When a log lies in our folding sawhorse, a chain keeps the two frames from spreading. This rail anchors one end of it and ties three legs together.

Lengths run from the horse's middle, heights from the rail's centreline. The 32 mm thick legs are centred at −254, −66 and +286 mm, with pilots at ±15 mm for 4 x 45 countersunk screws (8 mm heads, 24 mm into the leg). The rail should reach from −302 to +302 mm, to lie on the other frame's legs when folded.

The chain's eye strap stands on the inner face at −16 mm, centred 1 mm low. Its two M4 x 30 countersunk screws, one above the other and 25 mm apart, pass through its 3 mm feet and the rail to 16 x 1.2 mm washers and 3.2 mm nuts outside.

The pull is 1,830 N, inward against the legs and 27° up from square to the face. We work in wood; damp use, 3,000 a year.

Bending at the chain settles this rail. Taken as held by the end legs only, it sees 1,830 x 238 x 302 / 540 = 244 Nm. In beech, 54 x 22 mm, that is about 72 MPa at the section weakened by the two strap holes, against a mean strength near 120. At 18 mm thick it would pass 100 MPa.

The stock screw stops me going thicker: 27 mm of it is left beyond the strap, and washer and nut need 4.4 mm, so 22.6 mm is the limit.

The strap holes are plain 4.5 mm, at 11.5 mm above and 13.5 mm below the centreline. The washers then sit wholly on the flat between the R4 edges. The six leg holes use the same drill, with 10 mm countersinks on the outer face that sink the heads 1 mm. The rail is cut to 604 mm from planed stock, with a 1.5 mm chamfer on the outer edge of each end.

The part in OpenSCAD (millimetres):

```openscad
// Front lower rail.

$fn = 96;

CROSSES = [-270, -82, 270];  // where the two legs of each cross meet
LEG_T = 32;
RAIL_L = 2 * (CROSSES[len(CROSSES) - 1] + LEG_T);
RAIL_W = 54;
RAIL_T = 22;
RAIL_R = 4;
RAIL_CHAMFER = 1.5;
SCREW_ROWS = [-15, 15];  // across the rail
SCREW_HOLE = 4.5;
COUNTERSINK = 10;
CHAIN_X = -LEG_T / 2;  // on the lower rails, midway between the rear long legs
CHAIN_Y = -1;
STRAP_HOLES = [-12.5, 12.5];
FRONT_LEGS = [for (x = CROSSES) LEG_T / 2 + x];

eps = 0.01;

function screw_places(legs) = [for (x = legs, y = SCREW_ROWS) [x, y]];

strap_places = [for (y = STRAP_HOLES) [CHAIN_X, CHAIN_Y - y]];

// Length of the rail, with its top ends chamfered
module side() {
    rotate([90, 0, 0])
        linear_extrude(2 * RAIL_W, center = true)
            polygon([
                [-RAIL_L / 2, -eps],
                [RAIL_L / 2, -eps],
                [RAIL_L / 2, RAIL_T - RAIL_CHAMFER],
                [RAIL_L / 2 - RAIL_CHAMFER - eps, RAIL_T + eps],
                [-RAIL_L / 2 + RAIL_CHAMFER + eps, RAIL_T + eps],
                [-RAIL_L / 2, RAIL_T - RAIL_CHAMFER]
            ]);
}

// Rounded section, running past both ends
module bar() {
    rotate([90, 0, 90])
        linear_extrude(RAIL_L + 2, center = true)
            offset(r = RAIL_R)
                offset(delta = -RAIL_R)
                    translate([-RAIL_W / 2, 0])
                        square([RAIL_W, RAIL_T]);
}

module hole() {
    translate([0, 0, -eps])
        cylinder(d = SCREW_HOLE, h = RAIL_T + 2 * eps);
}

// Screw hole with a 90 degree countersink
module csk_hole() {
    hole();
    translate([0, 0, RAIL_T - COUNTERSINK / 2])
        cylinder(r1 = 0, r2 = COUNTERSINK / 2 + eps, h = COUNTERSINK / 2 + eps);
}

difference() {
    intersection() {
        bar();
        side();
    }
    for (p = screw_places(FRONT_LEGS))
        translate(p) csk_hole();
    for (p = strap_places)
        translate(p) hole();
}
```
